A stack of microplates weighing 40 N is set down on two of these, one from each side. They slide in under it and out again by air.

Take x from the stack's centre line and z from the floor the part slides over. The bottom plate's side is at x 63.9, and its underside should rest at z 6. Withdrawn, the part must stay outside x 64.5, where plates pass. The stroke is 5 mm. The floor begins at x 65.7, and the bay is 47 mm wide.

The piston rod has an M3 thread 6 mm long at z 6; its shoulder is at x 80.5 when withdrawn. Another jaw moves just above, with its underside at z 11, from x 65 outwards. The rod is free to turn, and the stack must still stand level. We build 720 a year.

With 5 mm of stroke and a start at x 65, the tips reach x 60, which puts 3.9 mm under the plate. Each shelf bears the plate on two rests, 9 mm wide and 38 mm apart over their outer edges, so the pair gives the stack four supports.

The rests are 5.9 mm thick and run 0.1 mm above the floor. The floor's edge carries the weight. Only 5.7 mm overhangs: 20 N at the very tip gives 114 N mm, or about 1.1 MPa, which the rod, 9.8 mm behind that edge, balances with 12 N. The same 38 mm width on the floor stops the shelf turning on its rod.

A bar along the back, 8 mm thick, holds the full 6 mm of M3 thread. It rises to z 10.5, which leaves 0.5 mm under the jaw above.

Milled 6061 suits a stepped part with a 3.2 mm inner radius. It slides at every plate, so it is hard anodised.

The model, in FreeCAD:

```python
"""Shelf."""

import FreeCAD as App
import Part
from FreeCAD import Vector

NEST_X = 64.2
SEAT = 6
BAY_X = 81
SHELF_H = 12


def upright_edges(shape, x):
    """The upright edges of the seat at x."""
    middle = (0.1 + SEAT) / 2
    return [e for e in shape.Edges
            if abs(e.CenterOfMass.x - x) < 0.01 and abs(e.CenterOfMass.z - middle) < 0.01]


x0, x1 = NEST_X + 0.8, BAY_X - 0.5

corners = [(x1, -19), (x1, 19), (x0, 19), (x0, 10), (x1 - 8, 10), (x1 - 8, -10), (x0, -10), (x0, -19)]
outline = Part.makePolygon([Vector(x, y, 0.1) for x, y in corners + corners[:1]])
shelf = Part.Face(outline).extrude(Vector(0, 0, SEAT - 0.1))
shelf = shelf.makeFillet(1, upright_edges(shelf, x0))
shelf = shelf.makeFillet(3.2, upright_edges(shelf, x1 - 8))

wall = Part.makeBox(8, 38, SHELF_H - 1.5 - SEAT, Vector(x1 - 8, -19, SEAT))
shelf = shelf.fuse(wall).removeSplitter()

hole = Part.makeCylinder(3 / 2, x1 - x0, Vector(x0, 0, SHELF_H / 2), Vector(1, 0, 0))
shelf = shelf.cut(hole)

result = shelf
Part.show(result)
```
